Base plate of a restaurant robot, 150 a year. Datum: floor point midway between the drive wheels; x sideways, y rearward, in mm.
- Underside 70 above the floor, on four casters with M6 on 46 squares: (±67, −268), turned 14°, and (±170, 170).
- Drives enter from the sides: wheels 150 x 40 at x ±190; gearmotors x 88 to 152, y −61 to 36.
- M6: pivot brackets 26 x 36 at (±130, −172); sills (±225, ±93 and ±115); battery tray (±94 and 0, 89 and 165).
- M8: pillars (±112, −135 and 125); spring rods (±127, 62).
- M4: guards (±190, ±104); sensor (±22, −164); reader (±46, −50); skirt brackets, pairs 14 apart, radius 240, 227, 242 at −68°, −40°, 60° from each side's x axis.
- 30 mm cable bush at (0, −120).
- Skirt inside: 323 ahead, 263 sideways, 297 behind. A contact strip on the front edge needs 9.
- Front casters carry 500 N together, at y = −248.

Nearly everything here is a hole at a given place in one plane, so I make one flat plate, laser-cut from 4 mm S235, with no bends or welds. The front casters' moment is greatest near the cable bush, 128 mm behind their contact with the floor: 500 N x 0.128 m = 64 N m at most. Bush and windows leave some 345 mm of width there, so that is about 70 MPa. Further back the moment doesn't grow, since the front pillars bring the load down at y = −135, but the plate narrows: between the wells it is 160 mm wide, and the reader's holes leave 152. The same 64 N m would give about 158 MPa there, against a yield point of 235. The plate is weakest just ahead of that, at the windows beside the bush: only 15 mm on either side of the bush and 24 mm between each window and its well join the front to the rest. Over these 78 mm, 64 N m would be some 310 MPa, so the plate alone would yield. It needs the sills that bridge the wells: two steel angles of 24 x 30 x 3, which could take the whole 64 N m at about 50 MPa. Both must be on whenever the robot stands loaded on its casters.

The two wells open to the sides so that a complete drive slides in. Each is 164 mm long at the wheel, 7 mm more than the tyre at either end, and its inner corners are rounded. The front edge follows the skirt at a distance of 9 mm and carries the contact strip.

M6 points get clinch nuts, since the screws come from one side only. The M4 holes are tapped straight into the plate. Seven rounded windows save mass. Sharp edges would cut hands and thin the coat, so those of both faces are broken by 0.3 mm after cutting, except at the holes for clinch nuts, which need the full edge to grip. Powder coat then protects the steel from mopping water.

CAD program (FreeCAD, mm):

```python
"""Chassis. Each drive slides into its well from the side; the windows save mass. Its front edge carries the bumper strip.
x and y are the brief's; z = 0 is the plate's underside, 70 above the floor."""

import math
import FreeCAD as App
import Part
from FreeCAD import Vector

SIDES = (1, -1)  # left, right
CLEAR = {3: 3.4, 4: 4.5, 5: 5.5, 6: 6.6, 8: 9}  # clearance drills
CLINCH = {3: 4.2, 4: 5.4, 5: 6.4, 6: 8.7}  # holes for self-clinching nuts
EDGE_BREAK = 0.3  # chamfer on the cut edges of sheet that a hand meets
SKIRT_WALL = 3
HEM_RADII = (335, 334, 326, 309, 289, 274, 271, 297, 330, 340, 328, 312, 306)  # every 15 degrees from front to back
WAIST_RADII = (252, 252, 247, 238, 229, 223, 221, 232, 250, 264, 266, 258, 252)
SKIRT_SCREW_OVAL, SKIRT_SCREW_ANGLES = (185, 215, 206), (-68, -40, 60)
FULLNESS = (2.1, 2.6)  # of the front and the back half; 2 is an ellipse
CHASSIS_T = 4
SILL_X = 240
SILL_L = 250
SILL_SCREW_X = 225
SILL_SCREW_YS = (93, 115)
CHASSIS_HALF = ((SILL_X, -HEM_RADII[0]), (SILL_X, SILL_L / 2), (208, 208), (120, 238))  # its front is cut back to follow the skirt
CHASSIS_WINDOWS = ((0, 127, 120, 44), (0, 199, 120, 36), (0, -245, 40, 80), (140, -232, 50, 50), (56, -106, 52, 52))  # x, y, width, length
BUMPER_FLARE = 0.9
BUMPER_GAP = 3
BUMPER_NOSE = 6
WHEEL_D = 150
TRACK = 380
HUB_X = 165
GEAR_X = 120
GEAR_W = 64
WORM_Y = -30
MOTOR_D = 62
SWING_X = GEAR_X + GEAR_W / 2
PIVOT_Y = -172
PIVOT_X = 130
CLEVIS_HOLES = (26, 36)
SPRING_X = 127
SPRING_Y = 62
GUARD_SCREW_Y = 104
FRONT_CASTER_R, FRONT_CASTER_ANGLE, REAR_CASTER = 276, 14, (170, 170)  # the front pair stands as far ahead as it can swivel inside the hem
CASTER_HOLES = 46
TRACK_SCREW_PITCH = 44
HANGER_SCREW_Y = -164
READER_Y, READER_SCREW_PITCH, CHASSIS_GROMMET = -50, 92, (0, -120)
BATTERY_Y = 127
TRAY_SCREW_X = 94
STRAP_PITCH = 76
STAY_SCREW = 28
STAY_SCREW_PITCH = 14
PILLARS = tuple((s * 112, y) for y in (-135, 125) for s in SIDES)
GROMMET_HOLE = 30


def grid(size, x=0, y=0):
    return [(x + a * size[0] / 2, y + b * size[1] / 2) for a in SIDES for b in SIDES]


def oval_point(oval, degrees):
    """The point of an oval (half width, front, back) at that angle from +x."""
    c, s = math.cos(math.radians(degrees)), math.sin(math.radians(degrees))
    n, length = (FULLNESS[1], oval[2]) if s > 0 else (FULLNESS[0], oval[1])
    r = (abs(c / oval[0]) ** n + abs(s / length) ** n) ** (-1 / n)
    return r * c, r * s


def ring(points):
    curve = Part.BSplineCurve()
    curve.interpolate(Points=points, PeriodicFlag=True, Parameters=[float(i) for i in range(len(points) + 1)])
    return Part.Wire([curve.toShape()])


def rounded(points, radii):
    """A closed outline with a radius at each corner."""
    corners = []
    for i, radius in enumerate(radii):
        corner = Vector(*points[i])
        back = (Vector(*points[i - 1]) - corner).normalize()
        ahead = (Vector(*points[(i + 1) % len(points)]) - corner).normalize()
        half = back.getAngle(ahead) / 2
        reach = radius / math.tan(half)
        middle = corner + (back + ahead).normalize() * (radius / math.sin(half) - radius)
        corners.append((corner + back * reach, middle, corner + ahead * reach))
    edges = []
    for i, (start, middle, end) in enumerate(corners):
        if radii[i]:
            edges.append(Part.Arc(start, middle, end).toShape())
        edges.append(Part.makeLine(end, corners[(i + 1) % len(corners)][0]))
    return Part.Face(Part.Wire(edges))


def placed(x, y, degrees=0):
    return App.Placement(Vector(x, y, 0), App.Rotation(Vector(0, 0, 1), degrees))


SKIRT_SCREWS = [(s * x, y) for x, y in (oval_point(SKIRT_SCREW_OVAL, a) for a in SKIRT_SCREW_ANGLES) for s in SIDES]
STAYS = [placed(x, y, math.degrees(math.atan2(y, x))) for x, y in SKIRT_SCREWS]
STAY_SCREWS = [tuple(stay.multVec(Vector(STAY_SCREW, s * STAY_SCREW_PITCH / 2, 0)))[:2] for stay in STAYS for s in SIDES]
CASTER_PLATES = [placed(0, 0, s * FRONT_CASTER_ANGLE) * placed(0, -FRONT_CASTER_R) for s in SIDES] + [placed(s * REAR_CASTER[0], REAR_CASTER[1]) for s in SIDES]
CASTER_SCREWS = [tuple(plate.multVec(Vector(x, y, 0)))[:2] for plate in CASTER_PLATES for x, y in grid((CASTER_HOLES, CASTER_HOLES))]
CLEVIS_SCREWS = [p for s in SIDES for p in grid(CLEVIS_HOLES, s * PIVOT_X, PIVOT_Y)]
GUARD_SCREWS = grid((TRACK, 2 * GUARD_SCREW_Y))
TIE_RODS, TRAY_SCREWS = [(0, BATTERY_Y - s * STRAP_PITCH / 2) for s in SIDES], grid((2 * TRAY_SCREW_X, STRAP_PITCH), 0, BATTERY_Y)
SILL_SCREWS = [p for y in SILL_SCREW_YS for p in grid((2 * SILL_SCREW_X, 2 * y))]
HANGER_SCREWS = [(s * TRACK_SCREW_PITCH / 2, HANGER_SCREW_Y) for s in SIDES]
READER_SCREWS = [(s * READER_SCREW_PITCH / 2, READER_Y) for s in SIDES]


def drilled(points, d):
    """A pattern of round holes."""
    return [Part.makeCylinder(d / 2, CHASSIS_T, Vector(x, y, 0)) for x, y in points]


def within_skirt(inset):
    """The room inside the skirt at the height of the chassis, less that inset."""
    radii = [waist + (hem - waist) * BUMPER_FLARE - SKIRT_WALL - inset for waist, hem in zip(WAIST_RADII, HEM_RADII)]
    points = []
    for k in range(-12, 12):
        r, angle = radii[abs(k)], math.radians(15 * k)
        points.append(Vector(r * math.sin(angle), -r * math.cos(angle), 0))
    return Part.Face(ring(points))


outline = [*CHASSIS_HALF, *((-x, y) for x, y in CHASSIS_HALF[::-1])]
inner, outer, slot, front = GEAR_X - GEAR_W / 2 - 8, SILL_X + 20, WHEEL_D / 2 + 7, WORM_Y - MOTOR_D / 2 - 2
well = [(inner, front), (HUB_X + 1, front), (HUB_X + 1, -slot), (outer, -slot), (outer, slot), (SWING_X - 3, slot), (SWING_X - 3, 44), (inner, 44)]
up = Vector(0, 0, CHASSIS_T)

sheet = rounded(outline, [20] * len(outline)).common(within_skirt(BUMPER_GAP + BUMPER_NOSE))
chassis = sheet.Faces[0].extrude(up)

openings = []
for s in SIDES:
    openings.append(rounded([(s * x, y) for x, y in well], (16, 5, 5, 0, 0, 5, 5, 16)).extrude(up))
for x, y, width, length in CHASSIS_WINDOWS:
    for cx in sorted({s * x for s in SIDES}):
        corners = [(cx + a * width / 2, y + b * length / 2) for a, b in ((-1, -1), (1, -1), (1, 1), (-1, 1))]
        openings.append(rounded(corners, [12] * 4).extrude(up))
for points, d in ((PILLARS, CLEAR[8]), ([(s * SPRING_X, SPRING_Y) for s in SIDES], CLEAR[8]), ([CHASSIS_GROMMET], GROMMET_HOLE),
                  (GUARD_SCREWS + STAY_SCREWS + HANGER_SCREWS + READER_SCREWS, 4)):
    openings += drilled(points, d)
chassis = chassis.cut(openings).Solids[0]

rims = [e for e in chassis.Edges if abs(e.CenterOfMass.z - CHASSIS_T / 2) > CHASSIS_T / 4]  # the edges that lie on the two faces
chassis = chassis.makeChamfer(EDGE_BREAK, rims)
# the clinch nuts' holes come last, since they keep their full edge
chassis = chassis.cut(drilled(CASTER_SCREWS + CLEVIS_SCREWS + SILL_SCREWS + TRAY_SCREWS + TIE_RODS, CLINCH[6]))

result = chassis
Part.show(result)
```
